- Fixed axle for one wheel of a hoist trolley. Every trolley has four, so 1,200 are needed a year.
- Datum: the inner face of the trolley's side plate. The plate is 30 mm thick, with a Ø40 hole, and can be reached from outside.
- Two ball bearings with a 40 mm bore, 18 wide, sit from 36 to 54 and from 58 to 76 mm inboard. The axle must hold the wheel both ways along its length.
- Between bearings and side plate the wheel's bore is Ø80; two of the wheels end 16 mm from the plate, the other two 6 mm.
- The girder's web is 112 mm inboard.
- The wheel turns and the axle stands still. Load: up to 24 kN upward (estimate), 56 mm inboard.
- Wheel and bearings are fitted on the bench.

The wheel hangs on one side only, so the joint with the plate must hold 24,000 × 56 = 1.34 kN m. A Ø70 collar rests on the plate and an M30 thread pulls it tight. To tip over the collar's edge, that moment would need 1.34 × 10⁶/35 = 38 kN in the thread. At its relief, Ø25.1, this is 77 N/mm², before tightening. The axle is turned from 42CrMo4 for that.

The plate's seat is Ø39.95 and only 24 mm long. It ends inside the 30 mm plate, so the nut clamps the plate and not the axle's own step. The thread begins under the washer and centres it.

The axle is round outside, so by itself it would turn with its self-locking nut until the collar grips the plate. A key holds it by a hexagon socket in its free end, 14 mm across flats and 12 mm deep. The socket is broached, and its Ø14.2 pilot hole goes 4 mm deeper for the chips. On the girder, the web is only 30 mm from that end, too close for the key. But the axle goes 73 mm into and through the plate from inside, so it has to be fitted before the girder is there, and its nut is tightened then.

A Ø50 step stops the outer bearing by its inner ring alone. A circlip groove at the free end holds the other. At the undercut beside the step, the bearings bend the axle with 12,000 × (9 + 31)/6,000 = 80 N/mm². The axle ends inside the wheel, clear of the web.

The part in build123d (millimetres):

```python
"""Stub axle. z runs outward from the wheel's inner face; the side plate's inner face, the brief's datum, is at z = 82."""

from build123d import *

UNDERCUT = (2.5, 0.3)  # at the shafts' shoulders: width and depth of DIN 509, without its radii
SIDE_X = 282
SIDE_T = 30
SIDE_OUT_X = SIDE_X + SIDE_T
RUNNER_X = 200
RUNNER_BEARINGS = (6, 28)  # from the wheel's inner face
STUB_D, STUB_THREAD, STUB_SEAT_L, STUB_END_L = 40, 30, SIDE_T - 6, 43  # the thread begins under the washer and centres it
STUB_SOCKET, STUB_PILOT = (14, 12), (14.2, 16)  # for a key in the free end: the hexagon's flats and depth, and the hole drilled before broaching
PITCHES = {4: 0.7, 5: 0.8, 6: 1, 8: 1.25, 10: 1.5, 12: 1.75, 16: 2, 20: 2.5, 24: 3, 30: 3.5, 48: 5}
BEARINGS = {6205: (25, 52, 15), 6206: (30, 62, 16), 6208: (40, 80, 18), 6212: (60, 110, 22), 6217: (85, 150, 28),
            6308: (40, 90, 23), 51207: (35, 62, 18)}
CIRCLIPS = {24: (22.9, 30, 1.2), 28: (26.6, 35, 1.5), 40: (37.5, 48, 1.75), 70: (67, 83, 2.5)}  # groove, free edge, thickness
SEAT = 0.011
SLIP = 0.05


def outline(points, plane=Plane.XY):
    """A polygon; a third number rounds that corner."""
    with BuildSketch(plane) as sketch:
        turn = sum(a[0] * b[1] - a[1] * b[0] for a, b in zip(points, [*points[1:], points[0]]))
        Polygon(*[p[:2] for p in points][::1 if turn > 0 else -1], align=None)
        for x, y, radius in (p for p in points if len(p) == 3):
            fillet(sketch.vertices().sort_by_distance((x, y, 0))[0], radius)
    return sketch.sketch


def profile(points):
    """Half a section in (radius, z), to revolve about z."""
    return outline(points, Plane.XZ)


def stepped(start, *steps, edge=1):
    """Half the section of a shaft from z = start: (diameter, to z) for each step, both ends chamfered."""
    points, z = [], start
    for d, end in steps:
        points += [(d / 2, z), (d / 2, end)]
        z = end
    first, last = points[0][0], points[-1][0]
    return profile([(0, start), (first - edge, start), (first, start + edge), *points[1:-1], (last, z - edge), (last - edge, z), (0, z)])


def groove_at(size, z):
    """Two steps of a shaft: its seat up to z, then a DIN 471 groove."""
    return (size, z), (CIRCLIPS[size][0], z + CIRCLIPS[size][2] + 0.1)


def seat_up_to(d, z):
    """Two steps of a shaft: a seat, and its undercut before a shoulder at z."""
    return (d, z - UNDERCUT[0]), (d - 2 * UNDERCUT[1], z)


def relief(d):
    """DIN 76 behind a thread: diameter and width."""
    return d - 1.4 * PITCHES[d], 2 * PITCHES[d]


def thread_beyond(d, shoulder, end):
    return (relief(d)[0], shoulder + relief(d)[1]), (d, end)


plate_at, nut_at = SIDE_X - RUNNER_X, SIDE_OUT_X - RUNNER_X
seat_end = plate_at + STUB_SEAT_L
with BuildPart() as part:
    revolve(stepped(0.5, *groove_at(STUB_D, RUNNER_BEARINGS[0] - 1.85), *seat_up_to(STUB_D + SEAT, RUNNER_BEARINGS[1] + BEARINGS[6208][2]), (50, 52),
                    (70, plate_at), (STUB_D - SLIP, seat_end), *thread_beyond(STUB_THREAD, seat_end, nut_at + STUB_END_L), edge=1.5), Axis.Z)
    with BuildSketch(Plane.XY.offset(0.5)):
        RegularPolygon(STUB_SOCKET[0] / 2, 6, major_radius=False)
    extrude(amount=STUB_SOCKET[1], mode=Mode.SUBTRACT)
    with BuildSketch(Plane.XY.offset(0.5)):
        Circle(STUB_PILOT[0] / 2)
    extrude(amount=STUB_PILOT[1], mode=Mode.SUBTRACT)

result = part.part
```
